This part links a right robot thumb to the palm: it swings round a domed base and carries the thumb's first bending joint.

Datum: on the swing shaft's axis, midway between the base's flat sides. Z along the shaft away from the wrist, Y toward the thumb's tip.
- Shaft: 4 mm at the wrist's end, 5 mm at the far end. It goes in from the far side and must drive this part.
- Base: flat sides at z = ±12.2, dome up to 15 mm radius between them. With this part at 0°, the base has a step with its top at x = -4.4, which reaches out to y = 12.6.
- Swing: from 2° (open) to 92°. Open, this part must lie on the step, where its drive finds zero.
- Bending joint: 3 mm axle at (-4.6, 32, 10.6), square to Y and at 70° to the shaft. The next segment has a fork 11.2 mm wide.
- A barrel nut, 4 mm across, lies 5 mm from that axle, 38° to the back. Its 2 mm screw swings with the thumb. Two links on its ends, each 1 mm thick, pass between this part and the fork.
- A ring magnet, 5 mm across and 2.5 wide, sits round the axle and mustn't turn. It has a flat on its south pole, 2.1 mm from its middle; its north pole points toward the tip, 9° to the back.
- A rubber pad, 11 x 9.5 mm, faces away from the wrist, toward the fingers.
- Loads: 1.6 N m about the shaft, 290 N on the nut.
- 20 a year.

Two arms straddle the base with 0.3 mm to each side, and a hollow of 15.7 mm radius clears the dome. The joint beyond is skewed, so this is a twisted, one-handed form: sintered PA12 at 20 a year, with its pin and shaft holes made small and reamed in a jig.

The far arm drives. It is 4.5 mm thick and 11.6 mm across, with a 2 mm cross pin through arm and shaft. At 1.6 N m the pin presses on the nylon with about 190 N on each side, over 3.3 x 2 mm: 29 MPa. The near arm only guides, so 3 mm is enough.

At the joint an 8.4 mm tongue grows a lobe round the nut. A 2.7 mm slot splits it, giving the screw room to swing and the magnet its seat, with a flat that stops it turning. The two prongs left are 2.85 mm each, and 290 N on them is 13 MPa. A flat on the fingers' side takes the rubber pad.

A plain hollow would miss the open stop. The step's corner is 15.2 mm from the datum, so the hollow would pass it with 0.5 mm to spare, and the yoke would turn about 3° too far before it met the base's front. So the hollow has a ledge on the wrist's side, which lies on the step at 2° and covers its corner by up to 1.1 mm. It is 1.5 mm thick, and goes in to 14.1 mm radius, since the dome is only 13.8 mm where the ledge sweeps.

The part in FreeCAD (millimetres):

```python
"""Right thumb root."""

import math
import FreeCAD as App
import Part
from FreeCAD import Vector

AXLE_D = 3
PIN_D = 2
RUN = 0.03
SIZING = 0.005  # the finished part is drawn with its pin and shaft holes this much under the reamer's size; the blank to be sintered takes stock=0.6
PAD_T = 3
NEAR_W = 18
JOINT_GAP = 0.4
SWING_RANGE = (2, 92)
BASE_HALF = 12.2
YOKE_R = 15.7
YOKE_GAP = 0.3
BASE_PLAN = [(-12.2, 6.5), (-12.2, -6.8), (1, -18), (9, -16.5), (15.5, -11), (12.2, -7.5), (12.2, 6.5), (7.2, 12.6), (-7.2, 12.6)]  # along the axis, outward
BASE_STEP = -4.4
LEDGE_R, LEDGE_T = 14.1, 1.5  # the ledge in the hollow that lies on the base's step: inner radius, thickness
NEAR_ARM, FAR_ARM = (3, 3.5), (4.5, 5.8)  # thickness, radius
YOKE_ROWS = [(0, 0, 0.7, 7, 32.2, 0, 1.2), (7, 0.8, 0.5, 10, 31.6, 8, 1.6), (14, 0.6, 1.8, 12.5, 26.5, 16, 2.2), (21, -1.8, 5.2, 14.5, 18, 20, 2.4), (28, -4, 9, 15.5, 12, 20, 2.4)]  # y, x, z, thickness, width, twist, corner radius
THUMB_JOINT_AT, THUMB_TWIST = (-4.6, 32, 10.6), 20
ROOT_BEND, ROOT_PAD_AT, ROOT_PAD_SLOPE = (-4, 22), (-10.6, 4.4), -4
ROOT_RECESS, ROOT_RECESS_X, ROOT_RIB = [(-16.3, -12.3), (-13.6, -13), (-7.6, -7), (-7.6, 0.4), (-16.3, 1.3)], 5.8, ((-13, -1.7), (-9.5, -2), 1)  # the rib's middle, end and width
THUMB_W = 18
THUMB_TONGUE = 8.4
THUMB_FORK = 11.2
THUMB_R = 7.5
THUMB_PAD = (14.5, 11, 9.5)
NUT_PIN = (5, -38)
NUT_D = 4
LOBE_R = 3.3
PRONG_R = 5
TONGUE_SLOT = 2.7
RING_MAGNET = (3.2, 5, 2.5)
MAGNET_FLAT, MAGNET_NORTH, MAGNET_PLAY = 2.1, -9, 0.05
SWING_JOURNALS = (4, 5)
X, Y, Z = Vector(1, 0, 0), Vector(0, 1, 0), Vector(0, 0, 1)


def polar(radius, angle):
    return Vector(radius * math.cos(math.radians(angle)), radius * math.sin(math.radians(angle)), 0)


def pos(x, y, z=0):
    return App.Placement(Vector(x, y, z), App.Rotation())


def rot(axis, angle):
    return App.Placement(Vector(), App.Rotation(axis, angle))


def placed(shape, place):
    return shape.transformed(place.toMatrix())


def across(y, x, z, twist):
    """The place of a section across a segment at y; its x is X and its y is Z."""
    return pos(x, y, z) * rot(X, 90) * rot(Z, -twist)


def rounded_rectangle(width, height, radius):
    """A centred outline in XY."""
    w, h = width / 2 - radius, height / 2 - radius
    edges = []
    last = Vector(-w, -h, 0) + polar(radius, -90)
    first = last
    for corner, angle in ((Vector(w, -h, 0), -90), (Vector(w, h, 0), 0), (Vector(-w, h, 0), 90), (Vector(-w, -h, 0), 180)):
        start = corner + polar(radius, angle)
        end = first if angle == 180 else corner + polar(radius, angle + 90)
        edges.append(Part.LineSegment(last, start).toShape())
        edges.append(Part.Arc(start, corner + polar(radius, angle + 45), end).toShape())
        last = end
    return Part.Wire(edges)


def polygon(points, z):
    corners = [Vector(x, y, z) for x, y in points]
    return Part.Face(Part.makePolygon(corners + corners[:1]))


def disc(radius, height):
    """A cylinder along Z, centred on the origin."""
    return Part.makeCylinder(radius, height, Vector(0, 0, -height / 2))


def slot(a, b, width, z, height):
    """A bar with round ends about a and b, upward from z."""
    along = (b - a).normalize() * (width / 2)
    side = Vector(-along.y, along.x, 0)
    outline = Part.Wire([
        Part.LineSegment(a - side, b - side).toShape(),
        Part.Arc(b - side, b + along, b + side).toShape(),
        Part.LineSegment(b + side, a + side).toShape(),
        Part.Arc(a + side, a - along, a - side).toShape(),
    ])
    outline.translate(Vector(0, 0, z))
    return Part.Face(outline).extrude(Vector(0, 0, height))


def ball(radius):
    """A sphere with its seam at -Y."""
    return placed(Part.makeSphere(radius), rot(Z, -90))


def sintered(holes, stock):
    return [(at, d - stock) for at, d in holes]


AXIS = Vector(0, 0, 0)
ROOT_HOLES = [(AXIS, AXLE_D + RUN), (polar(*NUT_PIN), NUT_D + RUN)]
ON_X = rot(Vector(1, 1, 1), 120)  # lays a piece's Z on the hinge axis, its X toward the tip
YOKE_ON_SHAFT = rot(Y, -90)
THUMB_JOINT = pos(*THUMB_JOINT_AT) * rot(Y, THUMB_TWIST)
ROOT_FRAME = THUMB_JOINT * pos(0, ROOT_BEND[0]) * rot(Z, ROOT_BEND[1])
ROOT_PAD_SEAT = ROOT_FRAME * pos(0, *ROOT_PAD_AT) * rot(X, ROOT_PAD_SLOPE)
SWING_SHAFT_ENDS = (-BASE_HALF - YOKE_GAP - NEAR_ARM[0], BASE_HALF + YOKE_GAP + FAR_ARM[0])
CROSS_PIN_AT = SWING_SHAFT_ENDS[1] - FAR_ARM[0] / 2


def pin_holes(holes):
    """The holes (place in Y and Z, diameter) along X."""
    return [placed(disc(d / 2, 4 * YOKE_R), ON_X * pos(at.x, at.y)) for at, d in holes]


def base_plan(z, more=0):
    """The thumb base's outline at height z over the shaft; its x runs toward the wrist, its y outward."""
    outline = polygon([(-s, r) for s, r in BASE_PLAN], z)
    if more:
        outline = outline.makeOffset2D(more, 2)
    return outline


def pad_seat(place, length):
    """The room over the flat on which a pad is bonded."""
    width, length = 2 * NEAR_W, length + 0.2
    return placed(Part.makeBox(width, length, PAD_T, Vector(-width / 2, -length / 2, 0)), place)


def magnet_seat(thickness, play=0):
    """The ring magnet's room, in the yoke's joint: round, but for the flat on its south pole."""
    size = RING_MAGNET[1]
    flat = Part.makeBox(size, size, 2 * thickness, Vector(-size, -size / 2, -thickness))
    at = polar(-MAGNET_FLAT - play, MAGNET_NORTH)
    return disc(size / 2 + play, thickness).cut(placed(flat, pos(at.x, at.y) * rot(Z, MAGNET_NORTH)))


def make_right_thumb_root(stock=SIZING):
    """The yoke that swings about Z, round the base's dome, and carries the first bending joint. Open, its ledge lies on the base's step."""
    inner, joint_side = BASE_HALF + YOKE_GAP, THUMB_JOINT * ON_X
    base_at = (rot(X, SWING_RANGE[0]) * YOKE_ON_SHAFT).inverse()  # the base's frame, seen from the open yoke
    step = placed(base_plan(BASE_STEP, YOKE_GAP), base_at)

    rows = []
    for y, x, z, thickness, width, twist, radius in YOKE_ROWS:
        rows.append(placed(rounded_rectangle(thickness, width, radius), across(y, x, z, twist)))
    root = Part.makeLoft(rows, True, False, False, 8)
    for z, (thickness, radius) in zip((SWING_SHAFT_ENDS[0], inner), (NEAR_ARM, FAR_ARM)):
        root = root.fuse(Part.makeCylinder(radius, thickness, Vector(0, 0, z)))
    root = root.removeSplitter()

    # leaves the ledge, on the wrist's side
    ledge = placed(Part.makeBox(2 * YOKE_R, 2 * YOKE_R, LEDGE_T, Vector(0, 0, BASE_STEP)), base_at)
    hollow = ball(YOKE_R).cut(ledge.cut(ball(LEDGE_R)))
    hollow = hollow.common(Part.makeBox(3 * YOKE_R, 3 * YOKE_R, 2 * inner, Vector(-1.5 * YOKE_R, -1.5 * YOKE_R, -inner)))
    root = root.cut(hollow)
    root = root.cut(step.extrude(Vector(-YOKE_R, 0, 0)))
    root = root.cut(placed(disc(THUMB_R + JOINT_GAP, 2 * THUMB_W), joint_side))

    # the tongue, with the lobe for the nut
    low = -THUMB_TONGUE / 2
    lobe = slot(AXIS, polar(*NUT_PIN), 2 * LOBE_R, low, THUMB_TONGUE)
    neck = polygon([(0, -PRONG_R + 0.2), (0, PRONG_R - 0.2), (-4, 4.8), (-9.5, 3), (-9.5, -6.5), (-6, -5.5)], low)
    tongue = disc(PRONG_R, THUMB_TONGUE).fuse(lobe).fuse(neck.extrude(Vector(0, 0, THUMB_TONGUE))).removeSplitter()
    root = root.fuse(placed(tongue, joint_side)).removeSplitter()

    # the magnet's seat, and room for the lead screw
    room = Part.makeBox(2 * THUMB_R, 2 * THUMB_R, TONGUE_SLOT, Vector(0, -THUMB_R, -TONGUE_SLOT / 2))
    seat = magnet_seat(TONGUE_SLOT, MAGNET_PLAY).fuse(placed(room, rot(Z, NUT_PIN[1]))).removeSplitter()
    root = root.cut(placed(seat, joint_side))

    recess = polygon(ROOT_RECESS, ROOT_RECESS_X).extrude(Vector(0, 0, PAD_T))
    recess = recess.makeFillet(0.8, [e for e in recess.Edges if e.BoundBox.ZLength > PAD_T / 2])
    middle, end = Vector(*ROOT_RIB[0], 0), Vector(*ROOT_RIB[1], 0)
    recess = recess.cut(slot(middle * 2 - end, end, ROOT_RIB[2], ROOT_RECESS_X, PAD_T))
    root = root.cut(placed(recess, ROOT_FRAME * ON_X))
    root = root.cut(pad_seat(ROOT_PAD_SEAT, THUMB_PAD[2]))

    for at, d in sintered(ROOT_HOLES, stock):
        root = root.cut(placed(disc(d / 2, THUMB_FORK), joint_side * pos(at.x, at.y)))
    for journal, z in zip(SWING_JOURNALS, (-2 * YOKE_R, 0)):
        root = root.cut(Part.makeCylinder((journal + RUN - stock) / 2, 2 * YOKE_R, Vector(0, 0, z)))
    for hole in pin_holes(sintered([(Vector(0, CROSS_PIN_AT, 0), PIN_D)], stock)):
        root = root.cut(hole)
    return root.removeSplitter()


result = make_right_thumb_root()
Part.show(result)
```
